Electronics carrier for a vehicle's front end, 200 a year, light. Heights are above the floor, y forward of the vehicle's middle, x to the right seen from the front.

It stands on the floor plate (height 33, M5 at x ±150, y 526) and on a tube (height 73, M5 at x ±150, y 245). An axle beam between them swings up to 155. Posts leave 495 of width above. A scanner, centred at y 540, needs 4 clear; it is 80 square down to height 89, and below that a round head, at most 66 across, reaches down to 47. The slot behind it must be closed 560 wide, up to 140. A second tube, also 73 high, lies behind the slot (y 475 to 505).

Units with M4 ears, as x/y: drivers ±88/342 and ±188/342 (ears ±42 in x); safety controller 0/355 (±56 in y); controller −152/456 (±75 in x); terminals −14/456 (±37); cable bar 0/281 (±63). Circuit board 140/455: six M3 at x 0, ±88 and y ±28. Together 3 kg; cover at 284.

One folded sheet can be table, legs and slot wall at once. I laser-cut 3 mm aluminium 5052 and bend it four times. It weighs about 1.9 kg; steel would weigh 5.5 kg.

The table's underside is at 162, 7 mm above the beam's highest swing, and leaves 119 mm for units and cables under the cover. It is 484 mm wide, to pass between the posts. The front leg is 560 mm wide up to height 142, to close the slot. A notch 88 mm wide lets the scanner's square body stand 4 mm clear. But the notch runs down to height 44, and the body ends at 89: at that width, a gap 16 mm high would stay open beside the round head, above the second tube, enough for a finger. So below height 85 the notch is only 48 mm wide. Its edges are then 24 mm to the side of the scanner's middle and 28.5 mm behind it, which is 37 mm away, and the head's radius is at most 33: it stands 4 mm clear. The head tapers downward, so the gap grows to 6 mm at the tube's top, still too narrow for a finger. The rear leg needs only 360 mm.

Sixteen holes take M4 clinch nuts and six take M3 standoffs, because nobody can hold a nut under the table once it is fitted. The four foot holes are 7 mm for M5 screws, which takes up the error of four bends.

The model, in build123d:

```python
"""Tray. Carries the electronics over the axle beam; its front wall closes the scanner slot and is notched closely round the scanner's body and head.

The front faces -y, so the brief's y are negative here; z is the height above the floor."""

from build123d import *

SIDES = (-1, 1)
ON_FLOOR = (Align.CENTER, Align.CENTER, Align.MIN)
SHEET = 3
CLINCH = {3: (4.2, 6.3, 1.5), 4: (5.4, 7.9, 2), 5: (6.4, 8.7, 2)}  # clinch nuts: shank, body, height
SLACK_D = 7  # under flanged M5 screws, where holes lie across bends or welds
CLINCH_D = CLINCH[4][0]
SHELL_L = 1206
SHELL_TOP = 288
SCANNER_W = 80
SCANNER_GAP = 4
SCANNER_BODY_Z, HEAD_NOTCH_W = 89, 48  # the square body ends at that height; below it the notch only clears the round head, and keeps fingers out
SCANNER_Y = -540
SCANNER_BACK = SCANNER_Y + SCANNER_W / 2 + SCANNER_GAP
GROUND_GAP = 25
SEAT_PLATE_T = 8
BASE_TOP = GROUND_GAP + SEAT_PLATE_T
RAIL_H = 40
RAIL_TOP = BASE_TOP + RAIL_H
BAY_Y = 245
TRAY_W, TRAY_Z, TRAY_FRONT, TRAY_BACK, TRAY_LEG_W, TRAY_WALL_W, TRAY_R = 484, 162, -510, -267, 360, 560, 4
TRAY_SCREW_X, TRAY_FOOT_Y = 150, -526
TIE_BAR_Y = -281
TIE_BAR_EAR = 63
DRIVER_XS = (-188, -88, 88, 188)
DRIVER_Y = -342
DRIVER_EAR = 42
SAFETY_AT = (0, -355)
SAFETY_EAR = 56
CONTROLLER_AT = (-152, -456)
CONTROLLER_EAR = 75
TERMINAL_AT = (-14, -456)
TERMINAL_EAR = 37
BOARD_AT = (140, -455)
STANDOFF_D = 4.2  # M3 clinch standoff
BOARD_SCREWS = [(x, y) for y in (-28, 28) for x in (-88, 0, 88)]


def beside(points, distance):
    """The open polyline moved that far to its left."""
    ways = [(Vector(b) - Vector(a)).normalized() for a, b in zip(points, points[1:])]
    normals = [Vector(-w.Y, w.X) for w in (ways[0], *ways, ways[-1])]
    return [Vector(p) + (a + b) * (distance / (1 + a.dot(b))) for p, a, b in zip(points, normals, normals[1:])]


def folded(points, thickness, radius, plane):
    """Section of a bent sheet from its centre line and inner bend radius."""
    with BuildSketch(plane) as section:
        left, right = beside(points, thickness / 2), beside(points, -thickness / 2)
        Polygon(*[(p.X, p.Y) for p in left + right[::-1]], align=None)
        for k in range(1, len(points) - 1):
            turns_left = (left[k] - left[k - 1]).cross(left[k + 1] - left[k]).Z > 0
            for point, inner in ((left[k], turns_left), (right[k], not turns_left)):
                fillet(section.vertices().sort_by_distance(point)[0], radius if inner else radius + thickness)
    return section.sketch


ears = lambda at, ear: [(at[0] + side * ear, at[1]) for side in SIDES]
DRIVER_SCREWS = [p for x in DRIVER_XS for p in ears((x, DRIVER_Y), DRIVER_EAR)]
TRAY_UNIT_SCREWS = [*DRIVER_SCREWS, *[(SAFETY_AT[0], SAFETY_AT[1] + side * SAFETY_EAR) for side in SIDES], *ears(CONTROLLER_AT, CONTROLLER_EAR), *ears(TERMINAL_AT, TERMINAL_EAR), *ears((0, TIE_BAR_Y), TIE_BAR_EAR)]
BOARD_POSTS = [(BOARD_AT[0] + x, BOARD_AT[1] + y) for x, y in BOARD_SCREWS]
TRAY_SCREWS = [(x, y, z + SHEET) for y, z in ((TRAY_FOOT_Y, BASE_TOP), (-BAY_Y, RAIL_TOP)) for x in (-TRAY_SCREW_X, TRAY_SCREW_X)]

t = SHEET / 2
line = [(TRAY_FOOT_Y - 12, BASE_TOP + t), (TRAY_FRONT, BASE_TOP + t), (TRAY_FRONT, TRAY_Z + t), (TRAY_BACK, TRAY_Z + t), (TRAY_BACK, RAIL_TOP + t), (12 - BAY_Y, RAIL_TOP + t)]
with BuildPart() as tray:
    extrude(folded(line, SHEET, TRAY_R, Plane.YZ), TRAY_WALL_W / 2, both=True)
    with Locations(*[(side * (TRAY_W / 2 + 50), 0, TRAY_Z - 20) for side in SIDES]):
        Box(100, SHELL_L, 100, align=ON_FLOOR, mode=Mode.SUBTRACT)
    with Locations(*[(side * (TRAY_LEG_W / 2 + 50), TRAY_BACK - 10, 0) for side in SIDES]):
        Box(100, 100, SHELL_TOP, align=(Align.CENTER, Align.MIN, Align.MIN), mode=Mode.SUBTRACT)
    for width, bottom in ((SCANNER_W + 2 * SCANNER_GAP, SCANNER_BODY_Z - SCANNER_GAP), (HEAD_NOTCH_W, BASE_TOP + SHEET + 2 * TRAY_R)):
        with Locations((0, SCANNER_BACK, bottom)):
            Box(width, 50, SHELL_TOP, align=(Align.CENTER, Align.MAX, Align.MIN), mode=Mode.SUBTRACT)
    with Locations(*TRAY_SCREWS):
        Cylinder(SLACK_D / 2, 10, mode=Mode.SUBTRACT)
    with BuildSketch(Plane.XY.offset(TRAY_Z)):
        with Locations(*TRAY_UNIT_SCREWS):
            Circle(CLINCH_D / 2)
        with Locations(*BOARD_POSTS):
            Circle(STANDOFF_D / 2)
    extrude(amount=SHEET, mode=Mode.SUBTRACT)

result = tray.part
```
